We need a round centrifuge housing that also stops a thrown rotor piece, 0.12 kg at 40 m/s. Heights start at the bench, radii and x (right) at the rotor axis, angles at the front toward the right; mm.

- Base: underside at 22; tabs inside at radius 192.8, M4, height 37, ±12°/135°/225°.
- Bowl: its body, 369.5 across, enters from above. Its ring's soft skirt hangs to height 204.7 at radius 192.
- Seated outside at radius 195: hinge bracket, M4, 166°/194°, heights 166/184, 13 N m backward; console, 2.9 screws, 0°, heights 47.5/146; inlet, 27.5 x 47.5, 180°, height 55.
- Latch: M3 pivot, 0°, height 115, 150 N upward. Its 5 mm pin crosses the wall at height 194 and must stop at x -1.5 and 5.
- Lock switches, M2: x -20.7/-11.2, height 173.6, adjustable 2 vertically; x -16.4, heights 79.3/88.8, adjustable 2 sideways.
- Grommet hole 30, 9°, height 79; earth stud 4, 162°, height 62.

Wiped with ethanol; 3,000 yearly.

A separate guard is unnecessary if the housing itself is a closed steel ring. This one is deep-drawn from 1.52 mm DC01 and painted, so there is no seam to burst. The thrown piece brings ½ × 0.12 × 40² = 96 J; a burst test must prove the wall.

The blank is about 660 mm for a 390 mm shell, a ratio of 1.7, which one draw can reach over a punch nose of about 10 mm. The shoulder, 3.5 mm inside, is too tight for that draw and would tear, so a second strike sharpens it. The drawn bottom becomes the top: a 5 mm shoulder and an inward flange stiffen the rim and give the ring's skirt a smooth seat. The mouth's radius of 187 mm passes the bowl with 2.2 mm to spare.

Holes follow the draw, which would stretch them. The latch pin's window is 11.5 mm long, so its ends stop the 5 mm pin at both positions. At the latch pivot, 150 / (3 × 1.52) = 33 MPa bears on the hole. Each upper hinge screw takes about 13,000 / 18 / 2 = 360 N, which the thin wall must still prove. The lower edge is broken by 0.3 mm for hands.

The model, in build123d:

```python
"""Drum. The steel drum is also the burst guard."""

from build123d import *

THIN = 1.52
THICK = 2.66
EDGE_BREAK = 0.3  # brushed onto the cut edges that a lifting hand meets
DRUM_R, DRUM_LOW, DRUM_TOP, SHOULDER_R, MOUTH_R = 195, 21, 206.5, 5, 187
DRUM_IN = DRUM_R - THIN
FOOT_H = 22
FLOOR = FOOT_H + THICK
TAB_ANGLES = (-12, 12, 135, 225)
TAB_Z = 37
INLET_Z, INLET_W, INLET_H = 55, 27.5, 47.5
PORT_ANGLE, PORT_Z, PORT_D = 9, 79, 30  # way for the console's wires
MOUNT_H = 20
PLATE_T = 4.76
PLATE_Z = FLOOR + MOUNT_H
STRIKER_TIP = 182
HINGE_TABS = (166, 194)
HINGE_BOLT_Z = (184, 166)
CONSOLE_BOLTS = (47.5, 146)
LATCH_Z = 115
LOCK_X = 5
FREE_X = -1.5
LOCK_Z = 194
LOCK_D = 5
SWITCH_T = 6.4
SWITCH_HOLES = (-4.75, 4.75)
LEVER_TOP = 8.39
CUT, FLIP = Mode.SUBTRACT, Rot(180, 0, 0)


def radial(angle, r, z):
    """A place on the drum whose z points outward and whose y points up."""
    return Rot(0, 0, angle) * Location((0, -r, z), (90, 0, 0))


def point(place, *at):
    return list((place * Pos(*at or (0, 0, 0))).position)


SWITCHES = [radial(-4.7, DRUM_R, STRIKER_TIP - LEVER_TOP), radial(-4.82, DRUM_IN - SWITCH_T - 0.14, 84) * Rot(0, 0, -90)]
EARTHS = [(Pos(-35, 120, FOOT_H), THICK, 1), (Pos(40, 120, FOOT_H), THICK, 3), (radial(162, DRUM_R - 0.05, 62) * FLIP, THIN, 1), (Pos(38, 38, PLATE_Z), PLATE_T, 1)]


def outline(corners):
    """A face from corners (x, y) or (x, y, radius)."""
    with BuildSketch() as sketch:
        Polygon(*[c[:2] for c in corners], align=None)
        for x, y, radius in (c for c in corners if len(c) > 2 and c[2]):
            fillet(sketch.vertices().sort_by_distance((x, y, 0))[0], radius)
    return sketch.sketch


def turned(corners):
    """A solid about z from corners (r, z) or (r, z, radius)."""
    with BuildPart() as body:
        with BuildSketch(Plane.XZ):
            add(outline(corners))
        revolve(axis=Axis.Z)
    return body.part


DRUM_HOLES = ([(radial(a, DRUM_R, TAB_Z), 4.5) for a in TAB_ANGLES] + [(radial(PORT_ANGLE, DRUM_R, PORT_Z), PORT_D)]
              + [(radial(a, DRUM_R, z), 4.5) for a in HINGE_TABS for z in HINGE_BOLT_Z]
              + [(radial(0, DRUM_R, z), 3.4) for z in (*CONSOLE_BOLTS, LATCH_Z)] + [(EARTHS[2][0] * FLIP, 4)])
SWITCH_NUTS = [p * Pos(x, 0) for p in (SWITCHES[0] * Pos(0, 0, -THIN - 0.14) * FLIP, SWITCHES[1] * Pos(0, 0, SWITCH_T + THIN + 0.14)) for x in SWITCH_HOLES]
DRUM_WINDOWS = [((LOCK_X + FREE_X) / 2, -DRUM_R, LOCK_Z, LOCK_X - FREE_X + LOCK_D, 6.5), (0, DRUM_R, INLET_Z, INLET_W, INLET_H),
                *[(*point(p, 0, 0, -THIN / 2), *size) for p, size in zip(SWITCH_NUTS, [(2.3, 4.3)] * 2 + [(4.3, 2.3)] * 2)]]  # the lock switches are set in slots


def drum_skin(inset, mouth, low):
    return [(mouth, DRUM_TOP - inset), (DRUM_R - inset, DRUM_TOP - inset, SHOULDER_R - inset), (DRUM_R - inset, low)]


with BuildPart() as drum:
    add(turned(drum_skin(0, MOUTH_R, DRUM_LOW) + drum_skin(THIN, MOUTH_R, DRUM_LOW)[::-1]))
    chamfer(drum.edges().group_by(Axis.Z)[0], EDGE_BREAK)
    for place, d in DRUM_HOLES:
        with Locations(place):
            Cylinder(d / 2, 20, mode=CUT)
    for x, y, z, width, height in DRUM_WINDOWS:
        with BuildSketch(Plane.XZ.offset(-y)):
            with Locations((x, z)):
                RectangleRounded(width, height, 1)
        extrude(amount=4, both=True, mode=CUT)

result = drum.part
```
